Five flat sensor ribbons cross the wrist of a hand exoskeleton over two blocks, one on the forearm and one on the hand. One of these parts closes each block from above, and the same shape must serve both.

Datum: middle of the block's top face; x across the arm.

- Top face 52 × 12.5 mm.
- Two round spigots at x ±21, 7.6 mm in diameter and 2.2 high, with M4 threads 4 mm deep from their tops, in holes 5.4 deep.
- Ribbons 3.6 wide and 0.9 thick, at x −14, −7, 0, 7 and 14.
- On the hand's block a bead 0.4 high crosses under each ribbon, which must be nipped by 0.3 mm there.
- On the forearm's block the ribbons lie in grooves 0.4 deep and must slide.
- Ribbons leave at changing angles as the wrist bends.
- Screws are M4 × 8 button heads, tightened to 0.3 N m.
- 40 a year, for indoor use.

One notch depth has to do two jobs. At 1.0 mm it leaves 1.0 − 0.4 = 0.6 mm over the bead, which nips a 0.9 mm ribbon by 0.3. Over the grooves it leaves 1.4 mm, so the ribbon slides. The notches are 4.2 mm wide, and both mouths flare on a 10 mm radius so that a bending ribbon meets no edge.

The bar covers the block at 52 × 12.5 mm and is 5.6 mm thick. An M4 × 8 screw then reaches 8 − 5.6 + 2.2 = 4.6 mm past the spigot's top, through the full 4 mm of thread, and ends 5.4 − 4.6 = 0.8 mm short of the hole's floor. Recesses 8.0 mm wide drop over the spigots and locate the bar, so the screws only clamp.

It is printed in PETG standing on its rear long edge. The notches and recess floors are then upright walls and come out smooth where the ribbon rubs. One upper long edge is rounded to 3 mm.

The model, in CadQuery:

```python
"""Clamp bar."""

from math import sqrt
import cadquery as cq

m4_clear = 4.3
lead_in = 0.3
block_l = 52
block_w = 12.5
bar_t, bar_nose, bar_screw_pitch = 5.6, 3, 42
spigot_d = 7.6
spigot_h = 2.2
spigot_play = 0.2
core_d, notch_pitch, notch_w, notch_depth = 0.9, 7, 4.2, 1
block_flare = (10, 4)  # radius and length: both mouths of each notch and groove are rounded

digits = ["thumb", "index", "middle", "ring", "little"]  # one ribbon each
SIDES = (-1, 1)
bar_screws = [(side * bar_screw_pitch / 2, 0) for side in SIDES]
notch_xs = [(i - 2) * notch_pitch for i in range(len(digits))]


def ribbon_way(depth, length=block_w, flare=block_flare):
    """The room for one ribbon across a block or bar: so deep above z = 0, with a flared mouth at each end."""
    flare_r, flare_l = flare
    end, throat = length / 2, length / 2 - flare_l
    mouth = depth + flare_r - sqrt(flare_r ** 2 - flare_l ** 2)
    return (
        cq.Workplane("YZ")
        .moveTo(0, depth)
        .lineTo(throat, depth)
        .tangentArcPoint((end, mouth), relative=False)
        .lineTo(end, -core_d)
        .lineTo(0, -core_d)
        .mirrorY()
        .extrude(notch_w / 2, both=True)
    )


bar = (
    cq.Workplane("XY")
    .box(block_l, block_w, bar_t, centered=(True, True, False))
    .edges("|X and >Y and >Z")
    .fillet(bar_nose)
    .faces("<Z")
    .workplane(origin=(0, 0, 0))
    .pushPoints(bar_screws)
    .cboreHole(m4_clear, spigot_d + 2 * spigot_play, spigot_h)
    .edges("%CIRCLE and (>Z or <Z)")
    .chamfer(lead_in)
)

notch = ribbon_way(notch_depth)
for x in notch_xs:
    bar = bar.cut(notch.translate((x, 0, 0)))

result = bar
```
